We need the metal foot of an outdoor insulator post, 6,000 a year. It joins a 32 mm glass-epoxy rod to a steel base.

Take the base's upper face as datum. Two M8 bolts come up through it, 30 mm apart and central, and stand 8 mm proud. The rod enters from above, on the axis. Silicone rubber is later moulded over the joint to 48 mm outside, and needs at least 2 mm of thickness there. It starts above a bare rim, which may be up to 55 mm across. Metal higher than 65 mm would eat into the insulation.

The post is pushed sideways with 110 N, up to 590 mm above the datum, in the plane of the two bolts, for its whole life. The rod must never work loose or turn. Rain reaches the bare rim.

The joint has to hold a bending moment for decades without relying on glue, so the rod is crimped in a deep steel socket. At the socket's mouth, 59 mm up, the moment is 110 × 531 = 58 Nm. About the middle of the socket's 42 mm depth it is 110 × 552 = 61 Nm, so the edge pressure is about 6 × 61,000 / (32 × 42²) = 6.5 MPa, which is mild for the rod.

The barrel is 43 mm outside, which leaves a 5.35 mm wall to crimp and at least 2.5 mm of rubber over it. It is parallel, so the crimping jaws bear along its length. The mouth has a 1 mm lead-in and a 2 mm outer round. The socket measures 32.3 mm with its zinc on, as one of the rod's own 32 mm would leave the rod no room to enter. Crimping closes the 0.3 mm.

Below is a 52 × 6 mm flange. The M8 threads are 12 mm deep in holes drilled to 14, under a floor of 17, so they stay closed off from the socket.

It is forged in C45, then turned and bored. Galvanising protects the bare rim. The M8 threads are tapped after it, as zinc would clog them.

The part in build123d (millimetres):

```python
"""Foot fitting."""

from build123d import *

UP = (Align.CENTER, Align.CENTER, Align.MIN)
POST_BOLTS = (-15, 15)
ROD_D = 32
ROD_PLAY = 0.3  # lets the rod into the galvanised socket, until the crimp closes it
FLANGE_D, FLANGE_T, FLANGE_R = 52, 6, 1.5
FOOT_FITTING_L = 59
FITTING_FLOOR = 17
BARREL_D = 43
FITTING_THREAD, FITTING_DRILLED, SOCKET_LEAD, MOUTH_R, ROOT_R = 12, 14, 1, 2, 1.2


def edges_in(part, axis, position):
    """The edges that lie wholly in the plane square to axis at position, or in its mirror image."""
    return part.edges().filter_by(lambda e: all(abs(abs((e @ u).dot(axis.direction)) - abs(position)) < 1e-4 for u in (0, 0.4, 1)))


def fitting_body(length, barrel=BARREL_D, socket=ROD_D):
    with BuildPart() as body:
        Cylinder(FLANGE_D / 2, FLANGE_T, align=UP)
        fillet(body.edges().sort_by(Axis.Z)[-1], FLANGE_R)
        Cylinder(barrel / 2, length, align=UP)
        fillet(body.edges().sort_by(Axis.Z)[-1], MOUTH_R)
        fillet(edges_in(body, Axis.Z, FLANGE_T).sort_by(SortBy.RADIUS)[0], ROOT_R)
        with Locations((0, 0, length)):
            CounterSinkHole(socket / 2, socket / 2 + SOCKET_LEAD, length - FITTING_FLOOR, 90)
    return body.part


body = fitting_body(FOOT_FITTING_L, socket=ROD_D + ROD_PLAY)

with BuildPart() as fitting:
    add(body)
    with Locations([(x, 0) for x in POST_BOLTS]):
        Cylinder(4, FITTING_THREAD, align=UP, mode=Mode.SUBTRACT)  # M8
        Cylinder(3.4, FITTING_DRILLED, align=UP, mode=Mode.SUBTRACT)

result = fitting.part
```
